- Stands at a robot's rear over the way of its sliding battery. It holds the hatch, charge contacts and rear sensors.
- Datum: floor, centre line, y astern. Mounting face for all fittings: y 203.
- Chassis plate: top at z 79, M4 threads at x ±85 and ±103, y 187.
- Battery: 140 mm wide, up to z 110, with 4 mm of fixed foam above and beside it; it must pass freely.
- Hatch: M4 screws at x ±94, z 93 and 106.
- Contact block: 96 x 30 mm, centred at z 130, M4 screws at x ±42. Its terminals project forward within x ±30.
- Three M18 sensors at z 160, x 0 and ±66; an M16 socket at x −68, z 130.
- Cover's inside: z 184.
- Docking pushes the contacts with up to 120 N.
- 100 a year.

The battery's way leaves room only beside and above it, so the bracket is a portal: two feet, two legs and a lintel, cut from one 3 mm steel sheet with a single bend line.

The opening is 152 mm wide, 2 mm outside the foam on each side, and ends level with its top at z 114. That leaves legs 36 mm wide, each with two foot screws. The lintel reaches z 178, and a 68 mm notch in it frees the terminals while the block's ends still bear on steel.

Docking bends the feet hardest across their screw holes: 120 N x 51 mm on 2 x 27 x 3² / 6 mm³ is 76 MPa, a third of the steel's yield. In 2 mm sheet it would be 170 MPa, with over three times the give.

The hatch's holes take clinch nuts, because 3 mm is thin for threads that are used at every battery change.

CAD program (OpenSCAD, mm):

```openscad
// Hatch bracket. Two feet, two legs and a lintel, with a notch for the backs of the charge contacts.

$fn = 96;
eps = 0.01;

function grid(a, b, x = 0, y = 0) = [for (i = [1, -1], j = [1, -1]) [x + i * a / 2, y + j * b / 2]];
function pair(a, x = 0, y = 0) = [[x + a / 2, y], [x - a / 2, y]];
function both_sides(points) = [for (side = [1, -1], p = points) [side * p[0], p[1]]];

CLEAR_4 = 4.5;  // ISO 273 medium
CLINCH_4 = 5.4;  // holes for self-clinching nuts
SHEET = 2;  // of the bridge that holds the foam above the battery; this bracket's own is PORTAL_T
CHASSIS_Z = 67;
CHASSIS_T = 12;
CHASSIS_TOP = CHASSIS_Z + CHASSIS_T;
BATTERY_W = 140;
BATTERY_H = 78;
FOAM_T = 4;
SOLE_DROP = 35;
BATTERY_Z = CHASSIS_Z - SOLE_DROP;
BRIDGE_Z = BATTERY_Z + BATTERY_H + FOAM_T + SHEET;
PORTAL_Y = 203;
PORTAL_T = 3;
PORTAL_HALF = 112;
PORTAL_TOP = 178;
PORTAL_FOOT = 24;
PORTAL_FEET = both_sides(pair(18, 94, 187));
LINTEL_Z = BRIDGE_Z - SHEET;
HATCH_HOLES = grid(188, 13, 0, 99.5);
REAR_SENSOR_XS = [0, 66, -66];  // the dock's receiver between two range sensors
REAR_SENSOR_Z = 160;
REAR_SENSOR_D = 18;
CONTACT_Z = 130;
CONTACT_BLOCK = [96, 20, 30];
CONTACT_HOLES = pair(84, 0, CONTACT_Z);
CHARGE_SOCKET = [-68, CONTACT_Z];
CONTACT_L = 68;
COUPLER_D = 16;

way = BATTERY_W + 2 * FOAM_T + 4;

function arc(c, r, from, to, n = 24) =
    [for (i = [0:n]) let (a = from + (to - from) * i / n) c + r * [cos(a), sin(a)]];

module rounded(w, l, r) {
    offset(r) square([w - 2 * r, l - 2 * r], center = true);
}

module holes(points, d) {
    for (p = points) translate(p) circle(d = d);
}

// Extrudes an outline in x and z from the rear face towards the bow.
module from_rear(depth) {
    translate([0, PORTAL_Y + eps, 0])
        rotate([90, 0, 0])
            linear_extrude(depth + 2 * eps) children();
}

// Section of the sheet in y and z; its bend has an inside radius of PORTAL_T.
module folded() {
    bend = [PORTAL_Y - 2 * PORTAL_T, CHASSIS_TOP + 2 * PORTAL_T];
    polygon(concat(
        [[PORTAL_Y - PORTAL_FOOT, CHASSIS_TOP]],
        arc(bend, 2 * PORTAL_T, -90, 0),
        [[PORTAL_Y, PORTAL_TOP + eps], [PORTAL_Y - PORTAL_T, PORTAL_TOP + eps]],
        arc(bend, PORTAL_T, 0, -90),
        [[PORTAL_Y - PORTAL_FOOT, CHASSIS_TOP + PORTAL_T]]
    ));
}

module portal() {
    difference() {
        intersection() {
            rotate([90, 0, 90])
                linear_extrude(2 * (PORTAL_HALF + eps), center = true) folded();
            from_rear(PORTAL_FOOT) rounded(2 * PORTAL_HALF, 2 * PORTAL_TOP, 5);
        }
        from_rear(PORTAL_FOOT) rounded(way, 2 * LINTEL_Z, 4);
        from_rear(PORTAL_T) rounded(CONTACT_L, 2 * (CONTACT_Z + CONTACT_BLOCK[2] / 2 - 1), 4);
        translate([0, 0, CHASSIS_TOP - eps])
            linear_extrude(PORTAL_T + 2 * eps) holes(PORTAL_FEET, CLEAR_4);
        from_rear(PORTAL_T) {
            holes(CONTACT_HOLES, CLEAR_4);
            holes(HATCH_HOLES, CLINCH_4);
            holes([for (x = REAR_SENSOR_XS) [x, REAR_SENSOR_Z]], REAR_SENSOR_D + 0.5);
            holes([CHARGE_SOCKET], COUPLER_D + 0.5);
        }
    }
}

portal();
```
